Rain cover for a 900 x 630 mm sensor box under a gantry's lifting column. Origin on the column's axis, in mm.

- It is clamped between the column's flange and the box's top plate, by M10 bolts at x ±150, y ±75 and ±150. Two 8 mm dowels pass at (0, ±185).
- M8 screws to the box's posts at (±400, ±245).
- M16 cable glands at (390, ±60).
- A 56 mm cable chain hangs beside the box and passes through the cover at x 573 and 677, y 0. Its post stands on the cover, M6 at x 677 ±18, y 95 and 127.
- The box's side covers have M5 button screws (3 mm key), 9 below the cover's top face at x ±125 and ±375. They must come out with the cover in place.
- Sun and driving rain.

The cover has to shed water past the box's upper seams, so it is a shallow pan turned upside down: 1,220 x 720 mm with 50 mm skirts. It overhangs the long sides by 45 mm and one end by 30 mm. At the other end it runs out to x 740, so that the cable chain's post has something to stand on. Left plain, the holes for the column's bolts and dowels and for the M8 screws would let rain creep down into the box. So each of these fourteen gets a ring of sealant on the cover's top face before the flange or the screw goes on. The M10 bolts get sealant on their threads as well, because their tapped holes go right through the flange and rain inside the column could follow them down. Whenever the box has been off the column, the bolts and dowels need fresh sealant.

It is laser-cut and folded from 3 mm aluminium 5052 and painted. The column's load passes through the sheet only as clamping pressure between two plates, so it can stay thin. The corners are relieved, which lets all four skirts fold without welding.

The chain passes through a 190 x 90 mm window with 15 mm to spare at each end. The dowels get 9 mm holes, because they locate the box and not the cover. The skirts hide the side covers' upper screws, so a 5 mm hole opposite each one lets a 3 mm key through. These eight holes start only 0.5 mm from the bend, where folding would pull them out of shape, so they are drilled afterwards.

CAD program (OpenSCAD, mm):

```openscad
// Rain cover, about its own middle, which lies at x 130 from the column's axis. Drawn as it is folded, its skirts upward and its top face on z = 0; it goes on turned over about x.

$fn = 96;
eps = 0.01;

function grid(xs, ys) = [for (x = xs, y = ys) [x, y]];
function both(sizes) = [for (size = sizes, side = [-1, 1]) side * size];
function row(count, pitch, middle = 0) = [for (k = [0 : count - 1]) middle + (k - (count - 1) / 2) * pitch];

CLEAR = [[6, 6.6], [8, 9], [10, 11]];
HEAD_BOLTS = grid(both([150]), both([75, 150]));
HEAD_DOWELS = grid([0], both([185]));
LOOP_XS = [573, 677];
LOOP_POST_SCREWS = grid(both([18]), [95, 127]);
ROOF_XS = [-480, 740];
ROOF_W = 720;
ROOF_H = 50;
ROOF_T = 3;
ROOF_WINDOW = [190, 90];
HEAD_PLATE_T = 12;
SHELL_SCREW_XS = row(4, 250);
DRIVER_HOLE_D = 5;
HEAD_POSTS = grid(both([400]), both([245]));  // the posts carry the box's floor, so its side covers come off for service
ROOF_GLAND_D = 16;
ROOF_GLANDS = grid([390], both([60]));

middle = (ROOF_XS[0] + ROOF_XS[1]) / 2;

// A rectangle that stands on y = 0, its two lower corners rounded.
module trough(width, height, r) {
    hull() {
        for (side = [-1, 1])
            translate([side * (width / 2 - r), r]) circle(r);
        translate([-width / 2, r]) square([width, height - r]);
    }
}

// Sheet of thickness t with a wall folded up at each end, bent at inner radius r, and drawn both ways from the plane.
module folded(across, height, t, r, length) {
    linear_extrude(length, center = true)
        difference() {
            trough(across, height, r + t);
            translate([0, t]) trough(across - 2 * t, height - t + eps, r);
        }
}

// A sheet with four walls folded up from z = 0, its corners relieved.
module pan(length, width, height, t) {
    rotate([90, 0, 0]) folded(length, height, t, t, width - 5 * t);
    rotate([90, 0, 90]) folded(width, height, t, t, length - 5 * t);
}

// A hole from z = 0 down.
module hole(d, depth) {
    translate([0, 0, -depth - eps]) cylinder(d = d, h = depth + 2 * eps);
}

// Holes through the top face.
module holes(d, spots) {
    for (p = spots)
        translate([p.x - middle, -p.y, ROOF_T]) hole(d, ROOF_T);
}

difference() {
    pan(ROOF_XS[1] - ROOF_XS[0], ROOF_W, ROOF_H, ROOF_T);

    translate([(LOOP_XS[0] + LOOP_XS[1]) / 2 - middle, 0, -eps])
        linear_extrude(ROOF_T + 2 * eps)
            offset(r = 15) offset(delta = -15) square(ROOF_WINDOW, center = true);

    // The holes for HEAD_BOLTS, HEAD_DOWELS and HEAD_POSTS lie over the box, so each gets a ring of sealant at assembly.
    holes(lookup(10, CLEAR), HEAD_BOLTS);
    holes(lookup(8, CLEAR), concat(HEAD_DOWELS, HEAD_POSTS));
    holes(ROOF_GLAND_D + 0.5, ROOF_GLANDS);
    holes(lookup(6, CLEAR), [for (p = LOOP_POST_SCREWS) [LOOP_XS[1] + p.x, p.y]]);

    for (side = [-1, 1], x = SHELL_SCREW_XS)
        translate([x - middle, side * ROOF_W / 2, ROOF_T + HEAD_PLATE_T / 2])
            rotate([-90 * side, 0, 0]) hole(DRIVER_HOLE_D, ROOF_T);
}
```
